People near the robot must see its status from any side. A bought LED ring, 123.9 mm outside diameter and 2.5 mm thick, shines outward; we need the piece that carries it and brings its light to the outside of the shoulder.

It is stacked between two foam gaskets, each 124 mm inside and 148 mm outside diameter. Above is a lid of 144 mm diameter, below a casting of 156 mm. Four M3 screws pass through the stack on a 134 mm circle, at 45° and every 90°. The only load is their clamping. Splashes, 0 to 45 °C, 300 pieces a year.

Light has to travel sideways from the LEDs to the open air, past two gaskets. A flat ring of opal acrylic does this as a light guide: it takes the light in at its bore and scatters it out at its rim.

The LED ring is to drop into the bore and be glued. A bore of 124 mm, like the gaskets', is too tight: it leaves 0.1 mm on the diameter, a laser holds only about ±0.1 mm in acrylic, and from 20 down to 0 °C the bore shrinks by 0.17 mm, a lamp on a circuit board by about 0.04 mm. So the bore is 124.5 mm, which leaves 0.6 mm; the glue fills the gap. At 3 mm thick, the ring covers the lamp's full 2.5 mm. The outside is 154 mm: 5 mm beyond the lid and 3 mm beyond the gasket, where it can be seen from above as well, and 1 mm inside the casting's edge, which shields it from knocks.

Four 3.4 mm holes pass the screws. The piece is flat and has a constant outline, so it is laser cut from sheet and needs no mould.

The model, in CadQuery:

```python
"""Light ring."""

import cadquery as cq

SHOULDER_Z = 344
J1_FACE = 206
HEAVY_SPLIT = 7.5
SHOULDER_R = 109
SHOULDER_BARREL = [(0, J1_FACE + HEAVY_SPLIT - SHOULDER_Z, SHOULDER_R, SHOULDER_R, 0), (0, -60, SHOULDER_R, SHOULDER_R, 0), (0, 8, SHOULDER_R, SHOULDER_R, 0),
                   (0, 50, 105, 105, -7), (-3, 88, 92, 92, -15), (-7, 106, 78, 78, -18)]
TOP_CAP = [(0, 0, 72, 72, 0), (0, 3, 70, 70, 0), (0, 6, 65, 65, 0), (0, 8, 58, 58, 0), (0, 10, 44, 44, 0)]
LIGHT_RING_T = 3
LAMP_D, LAMP_PLAY = 123.9, 0.3  # the LED ring, and the gap round it that the glue fills
CLEARANCE = {2.5: 2.9, 3: 3.4, 4: 4.5, 5: 5.5, 6: 6.6, 8: 9, 10: 11, 12: 13.5}

rows = TOP_CAP
outer_r = SHOULDER_BARREL[-1][2] - 1
thickness = LIGHT_RING_T

result = (
    cq.Workplane("XY")
    .circle(outer_r)
    .circle(LAMP_D / 2 + LAMP_PLAY)
    .polarArray(rows[0][2] - 5, 45, 360, 4)
    .circle(CLEARANCE[3] / 2)
    .extrude(thickness)
)
```
